A laser scanner looks out all round through an open slot in a delivery robot, and four posts on a 240 mm radius about it carry the body above the slot. Design the post; 600 are needed a year. Deck and body floor are 40 mm apart, with 5.5 mm holes in line, and a 1 mm washer lies at each end of the post. Each takes up to 260 N along its length and 25 N sideways, and should hide as little of the view as it can, without glinting.

Two washers in a 40 mm gap leave a post 38 mm long. The diameter is a bargain between view and thread. The 5.5 mm holes suit M5, and 8 mm of steel leaves a 1.5 mm wall around that thread. Seen from the scanner, 8 mm at 240 mm hides 1.9 degrees.

Strength is ample even at the threaded ends. 260 N on the 31 mm² ring is 8 MPa, and 25 N sideways, with both ends clamped, bends it to about 11 MPa.

Steel rather than aluminium, because such a thin wall has to hold a tightened M5 screw. The free-cutting grade suits a piece that is mostly two tapped holes. It is sawn from 8 mm bar and turned at both ends, which makes them square and sets the length that keeps the body level. Each end has 10 mm of thread and a 0.4 mm chamfer. Blackening keeps it dull in the scanner's light.

CAD program (FreeCAD, mm):

```python
"""Slot post."""

import FreeCAD as App
import Part
from FreeCAD import Vector

SKIRT_TOP = 158
RING_H, RING_T, SLOT_H = 12, 2, 30
POST_D = 8
WASHER_T = 1
DECK_TOP = SKIRT_TOP + RING_H - RING_T
SHELL_Z = SKIRT_TOP + 2 * RING_H + SLOT_H
FLOOR_T = 4
FLOOR_Z = SHELL_Z - FLOOR_T
PITCH = {3: 0.5, 4: 0.7, 5: 0.8, 6: 1.0, 8: 1.25}
LEAD_IN = 0.4  # chamfer round the outside of each end
FLIP = App.Placement(Vector(0, 0, 0), App.Rotation(Vector(1, 0, 0), 180))


def blind_hole(shape, place, d, depth, drilled, drilled_depth):
    """Hole into a face; a tapped one runs on at its core size to the drill's point."""
    point = 0.3 * drilled
    tools = [
        Part.makeCylinder(d / 2, 2 * depth, Vector(0, 0, -depth)),
        Part.makeCylinder(drilled / 2, drilled_depth, Vector(0, 0, -drilled_depth)),
        Part.makeCone(0, drilled / 2, point, Vector(0, 0, -drilled_depth - point)),
    ]
    for tool in tools:
        shape = shape.cut(tool.transformed(place.toMatrix()))
    return shape


def tap_depths(d, thread):
    """Thread length, tap drill and drilled depth."""
    return thread, d - PITCH[d], thread + 3 * PITCH[d]


POST_L = FLOOR_Z - DECK_TOP - 2 * WASHER_T
POST_THREADS = ((5, 10), (5, 10))
d = POST_D
length = POST_L
threads = POST_THREADS

post = Part.makeCylinder(d / 2, length)
post = post.makeChamfer(LEAD_IN, [e for e in post.Edges if isinstance(e.Curve, Part.Circle)])
top = App.Placement(Vector(0, 0, length), App.Rotation())
for place, (size, thread) in zip((FLIP, top), threads):
    post = blind_hole(post, place, size, *tap_depths(size, thread))

result = post.removeSplitter()
Part.show(result)
```
